- Needed: 3,000 a year, one for each screened vacuum ring.
- Job: back up the rim of a woven screen, cover its cut wire ends, and help to fix it for good to the shoulder it lies on.
- Datum: the shoulder face, with depth measured toward the open end, and the bore axis.
- Pocket: 50 mm across, open at 4.4 mm depth, with a 0.2 mm radius in the corner at the shoulder. Stainless 304.
- Screen: 304 cloth disc, 49.6 mm across, from 0 to 0.71 mm depth. Wires 0.355 mm thick, 1.065 mm apart.
- The shoulder starts at 45.5 mm diameter. The gas passage of 45 mm must stay clear, even with the part pushed to one side.
- Load: 160 N on the screen, either way. Away from the shoulder that is 1.1 N per mm of rim; each wire also pulls inward with up to about 17 N.
- High vacuum and oxygen, to 150 °C; no glue, no trapped air.

With glue ruled out and both neighbours in 304, I resistance-weld through this part, using the knuckles of the cloth as projections. It is therefore 304 as well, and a plain flat washer: the electrode needs a level track, not loose wire ends.

The outside is 49.6 mm, the same as the cloth, so it covers the cut ends when both are centred and drops into the pocket with 0.2 mm all round. The hole is 45.5 mm, in line with the edge of the shoulder. Pushed fully aside, its edge is 22.55 mm from the axis, still outside the 22.5 mm passage. That leaves a track 2.05 mm wide, nearly two wire pitches.

Sheet of 0.5 mm takes little of the 3.69 mm left above the cloth. I cut it by laser, since 3,000 a year hardly repays a blanking die. The air between the wires vents through the weave and round the rim.

The part in FreeCAD (millimetres):

```python
"""Retaining ring. Z = 0 is its face toward the open end, at 1.21 mm depth; +Z points to the shoulder."""

import FreeCAD as App
import Part
from FreeCAD import Vector

MOUTH_D = 45.5  # hole, in line with the edge of the shoulder
COUNTERBORE_D = 50
CORNER_R = 0.2
SCREEN_D = COUNTERBORE_D - 2 * CORNER_R
RING_T = 0.5

disc = Part.makeCylinder(SCREEN_D / 2, RING_T)
mouth = Part.makeCylinder(MOUTH_D / 2, RING_T + 2, Vector(0, 0, -1))
ring = disc.cut(mouth)

result = ring
Part.show(result)
```
